- Seat that carries a contact post on the metal end of a 12 kV insulator. There is one at each end.
- Datum: the insulator's axis. The metal end is 38 mm across and gives 40 mm of straight length. The seat must slide along it before it is tightened, as this sets the contact force.
- Post: a steel flat, 30 mm wide across the insulator and 5 mm thick along it. Its foot is 28 mm from the axis, and it is joined for good.
- Below, a 24 mm wide strap wraps the insulator. Its two ears lie 10 to 12 mm above the axis, and an M6 bolt with an 18 mm washer pulls each one up, 32 mm to either side.
- Load: up to 21 Nm from the post, tipping the seat along the insulator (an estimate, to be tested).
- Rain and sun; 40,000 a year.

The post tries to tip the seat along the insulator, so the seat needs two bearing lines well apart. A channel folded from 2.5 mm steel gives them: its legs stand 27.5 mm apart between centres, and 21 Nm puts 21,000 / 27.5 = 764 N on one of them.

Each leg is cut to the 38 mm round and holds about 116° of it, so the seat centres itself. The legs are 18 mm deep overall, which also stiffens the top between the two bolts. At 30 mm wide, the channel can slide 10 mm on the metal end.

Inside, the legs are 25 mm apart. The strap's 24 mm ears fit between them and cannot twist. The top has 20 mm of flat for the 18 mm washers, and 8 mm remains between washer and post for the weld.

Mild steel folds and welds well, and a progressive die suits 40,000 a year. The zinc goes on after welding. The web beside the weld is the first place to test.

CAD program (OpenSCAD, mm):

```openscad
// Saddle.

$fn = 96;

M6_HOLE = 6.6;
TRUNK_D = 38;
SADDLE_L = 88;
SADDLE_W = 30;
SADDLE_H = 18;
SADDLE_T = 2.5;
SADDLE_TOP = 28;
SADDLE_BOLTS = 64;

edge = SADDLE_TOP - SADDLE_H;
corner = 3;
eps = 0.01;

// Upright outline with its two top corners rounded.
module arch(width, bottom, top, radius) {
    hull() {
        translate([-width / 2, bottom])
            square([width, top - radius - bottom]);
        for (x = [-1, 1])
            translate([x * (width / 2 - radius), top - radius])
                circle(r = radius);
    }
}

// Section of the bent strip, open at the bottom.
module section() {
    difference() {
        arch(SADDLE_W, edge - eps, SADDLE_TOP, 2 * SADDLE_T);
        arch(SADDLE_W - 2 * SADDLE_T, edge - 2 * eps, SADDLE_TOP - SADDLE_T, SADDLE_T);
    }
}

// Side view: rounded lower corners and the seat for the trunk.
module side() {
    difference() {
        hull() {
            for (y = [-1, 1])
                translate([y * (SADDLE_L / 2 - corner), edge + corner])
                    circle(r = corner);
            translate([-SADDLE_L / 2, edge + corner])
                square([SADDLE_L, SADDLE_H - corner + eps]);
        }
        circle(d = TRUNK_D);
    }
}

difference() {
    intersection() {
        rotate([90, 0, 0])
            linear_extrude(height = SADDLE_L + 2 * eps, center = true)
                section();
        rotate([90, 0, 90])
            linear_extrude(height = SADDLE_W + 2 * eps, center = true)
                side();
    }
    for (y = [-1, 1])
        translate([0, y * SADDLE_BOLTS / 2, edge])
            cylinder(d = M6_HOLE, h = SADDLE_H + eps);
}
```
